This shaft carries a toy drone's propeller at up to 6,600 rpm, with 11 mN m of torque and 0.8 N of lift. All heights are from the underside of the gear near its lower end. The gear has a 2.96 mm bore, 2.8 mm long, and has to pass on the lift to the bush above it. Two bushes of 3.04 mm bore lie between 2.95 and 27 mm. The propeller's hub has a round 3.1 mm bore from 27.3 to 29 mm, then a hexagonal socket 2.66 mm across flats up to 32 mm, and above that a 1 mm web through which an M1.6 x 4 screw comes down. A cover below the gear leaves an opening 5.4 mm wide. Gear, bushes and propeller all go on from the top, and we use 200,000 a year.

A head, a plain length and a hexagon in such numbers suit cold heading from soft steel wire. The bearing length is then ground, and the whole shaft is nickel-plated against rust.

The head is 4.6 mm across and 0.7 mm thick. The gear is pressed down against it, over a rolled knurl, with 0.04 mm of interference. The propeller pulls the shaft up, and the head pushes the gear against the lower bush, so lift does not rely on the press fit. The head also clears the cover's opening by 0.4 mm all round.

The 3 mm shank runs up to 29 mm. Above it a hexagon 2.58 mm across flats drives the propeller. Its corners measure 2.98 mm, just inside the shank, so the bushes slide over it. The gear's bore is 0.02 mm smaller than the corners, so the gear is pressed on from the hexagon down; the corners stretch it less than the shank does. The end is chamfered to find the socket. An M1.6 thread 4 mm deep takes the 3 mm of screw left below the web, and the drill runs on past it to give the tap room.

The model, in build123d:

```python
"""Rotor shaft, head down. The underside of the gear, where the brief's heights start, is at z = 20."""

import math
from build123d import *

GEAR_Z = 20
SHAFT_D, SHAFT_HEAD, SHAFT_HEX, HEX_Z, SHAFT_TOP = 3, (4.6, 0.7), 2.6, 49, 52
SHAFT_CHAMFER = 0.3


def polar(r, angle, about=(0, 0)):
    return about[0] + r * math.cos(math.radians(angle)), about[1] + r * math.sin(math.radians(angle))


def tangent_heading(a, b):
    """Where the tangent from one circle (x, y, r) to the next faces."""
    return math.degrees(math.atan2(b[1] - a[1], b[0] - a[0]) - math.acos((a[2] - b[2]) / math.dist(a[:2], b[:2])))


def outline(corners, inset=0):
    """A face inside anticlockwise corners: sharp ones (x, y), or circles (x, y, r) joined by tangents, r < 0 for a hollow."""
    count = len(corners)
    if len(corners[0]) == 2:
        ways = [(Vector(corners[(k + 1) % count]) - Vector(corners[k])).normalized() for k in range(count)]
        normals = [Vector(-w.Y, w.X) for w in ways]
        return Face(Wire.make_polygon([Vector(c) + (normals[k - 1] + normals[k]) * (inset / (1 + normals[k - 1].dot(normals[k]))) for k, c in enumerate(corners)]))
    circles = [((x, y), r - inset) for x, y, r in corners]
    if count == 1:
        return Face(Wire.make_circle(circles[0][1], Plane(circles[0][0])))
    pairs = list(zip(circles, circles[1:] + circles[:1]))
    normals = [tangent_heading((*a, ra), (*b, rb)) for (a, ra), (b, rb) in pairs]
    edges = []
    for k, ((a, ra), (b, rb)) in enumerate(pairs):
        turn = (normals[k] - normals[k - 1]) % 360 - (360 if ra < 0 else 0)
        edges.append(Edge.make_three_point_arc(*(polar(ra, normals[k - 1] + turn * t, a) for t in (0, 0.5, 1))))
        edges.append(Edge.make_line(polar(ra, normals[k], a), polar(rb, normals[k], b)))
    return Face(Wire(edges))


def turned(points, at=(0, 0), mode=Mode.ADD):
    """A profile of (radius, height), revolved about an upright axis."""
    revolve(Plane((*at, 0), (1, 0, 0), (0, -1, 0)) * outline(points), Axis((*at, 0), (0, 0, 1)), mode=mode)


PROP_SCREW, PROP_PITCH, TAP_DEPTH = (1.6, 4), 0.35, 4  # ISO 7045

# The gear is pressed down to the head, which carries the lift, over a rolled knurl that is drawn plain
head, r, core, end = SHAFT_HEAD[0] / 2, SHAFT_D / 2, (PROP_SCREW[0] - PROP_PITCH) / 2, SHAFT_TOP - TAP_DEPTH
with BuildPart() as part:
    turned([(0, GEAR_Z - SHAFT_HEAD[1]), (head - 0.2, GEAR_Z - SHAFT_HEAD[1]), (head, GEAR_Z - SHAFT_HEAD[1] + 0.2), (head, GEAR_Z), (r, GEAR_Z), (r, HEX_Z), (0, HEX_Z)])
    with BuildSketch(Plane.XY.offset(HEX_Z)):
        RegularPolygon(SHAFT_HEX / 2 - 0.01, 6, major_radius=False)
    extrude(amount=SHAFT_TOP - HEX_Z)  # drives the propeller
    turned([(r, SHAFT_TOP - SHAFT_CHAMFER), (r, SHAFT_TOP), (r - SHAFT_CHAMFER, SHAFT_TOP)], mode=Mode.SUBTRACT)
    turned([(0, end - 1.4), (core, end - 1), (core, end), (PROP_SCREW[0] / 2, end), (PROP_SCREW[0] / 2, SHAFT_TOP), (0, SHAFT_TOP)], mode=Mode.SUBTRACT)

result = part.part
```
